An electric motor in a mixer's pedestal runs at 1,420 rpm and drives a reducer through one SPZ V-belt. The reducer's pulley has a 150 mm pitch diameter and should turn at about 1,180 rpm. Design the pulley for the motor. Its shaft is 24 mm in diameter and 50 mm long from the shoulder, with an 8 mm wide key that stands 3 mm proud and runs from 4 to 46 mm from the shoulder. The belt's middle plane is 8 mm from that shoulder, and the motor's mounting face is upright, 90 mm to one side of the shaft's centre. Rated torque is 10 Nm at most. The pulley must come off for belt and motor service, and is reached from the side, through a door opposite the mounting face. Every mixer has two such motors, which makes 120 a year.

The speeds set the size: 150 × 1,180/1,420 gives a 125 mm pitch diameter. The rim is 129 mm across, so it reaches 64.5 mm from the shaft's centre, well short of the mounting face at 90 mm.

I turn it from cast iron bar, which cuts cleanly, wears well under a belt and needs no pattern. The rim runs at only 9.6 m/s, and the belt's net pull is 10/0.0625 = 160 N, so strength is no question.

The 16 mm rim sits against the shaft's shoulder, which centres the groove on the belt's plane and keeps the pull close to the motor's bearing. The groove is 11 mm deep at 38°, to the SPZ section. A 54 mm hub carries on to 48 mm, nearly the shaft's full length.

The bore is finished to 24 H7, a light push fit on the motor's j6 shaft, and the keyway is broached 8.1 mm wide, so that the key doesn't bind. An M8 set screw presses on the key, 37 mm along, where a hex key clears the rim.

CAD program (FreeCAD, mm):

```python
"""Motor pulley."""

import math

import FreeCAD as App
import Part
from FreeCAD import Vector

MOTOR_SHAFT_D = 24
MOTOR_PULLEY_D = 125
BELT_W = 9.7
BELT_OVER = 2
GROOVE_DEPTH = 11
GROOVE_ANGLE = 38
RIM_W, PULLEY_L, PULLEY_HUB, PULLEY_SCREW = 16, 48, 54, 37
KEYS = {24: (8, 7, 3), 28: (8, 7, 3), 32: (10, 8, 3), 50: (14, 9, 3.5)}  # DIN 6885: width, height, rise over the shaft
KEY_PLAY = 0.3
KEYWAY_PLAY = 0.1  # a hub's keyway is so much wider than its key, and slides on without filing


def turned(*outline):
    """A round body about z, from its (radius, z) outline."""
    points = [Vector(r, 0, z) for r, z in outline]
    face = Part.Face(Part.makePolygon(points + points[:1]))
    return face.revolve(Vector(0, 0, 0), Vector(0, 0, 1), 360)


def keyed_bore(bore, screw_z):
    """What a hub loses for its shaft: the bore, a keyway along x, and an M8 set screw over the key."""
    width, _, rise = KEYS[bore]
    keyway_w = width + KEYWAY_PLAY
    keyway = Part.makeBox(bore / 2 + rise + KEY_PLAY, keyway_w, 120, Vector(0, -keyway_w / 2, -60))
    screw = Part.makeCylinder(4, 60, Vector(0, 0, screw_z), Vector(1, 0, 0))
    return Part.makeCylinder(bore / 2, 120, Vector(0, 0, -60)).multiFuse([keyway, screw])


def pulley_groove(pitch_d):
    rim, floor = pitch_d / 2 + BELT_OVER, BELT_W / 2 - GROOVE_DEPTH * math.tan(math.radians(GROOVE_ANGLE / 2))
    return [(rim, (RIM_W - BELT_W) / 2), (rim - GROOVE_DEPTH, RIM_W / 2 - floor), (rim - GROOVE_DEPTH, RIM_W / 2 + floor), (rim, (RIM_W + BELT_W) / 2)]


pitch_d = MOTOR_PULLEY_D

rim, hub = pitch_d / 2 + BELT_OVER, PULLEY_HUB / 2
pulley = turned(
    (0, 0), (rim, 0), *pulley_groove(pitch_d), (rim, RIM_W), (hub, RIM_W), (hub, PULLEY_L - 1), (hub - 1, PULLEY_L), (0, PULLEY_L)
).cut(keyed_bore(MOTOR_SHAFT_D, PULLEY_SCREW))

result = pulley.removeSplitter()
Part.show(result)
```
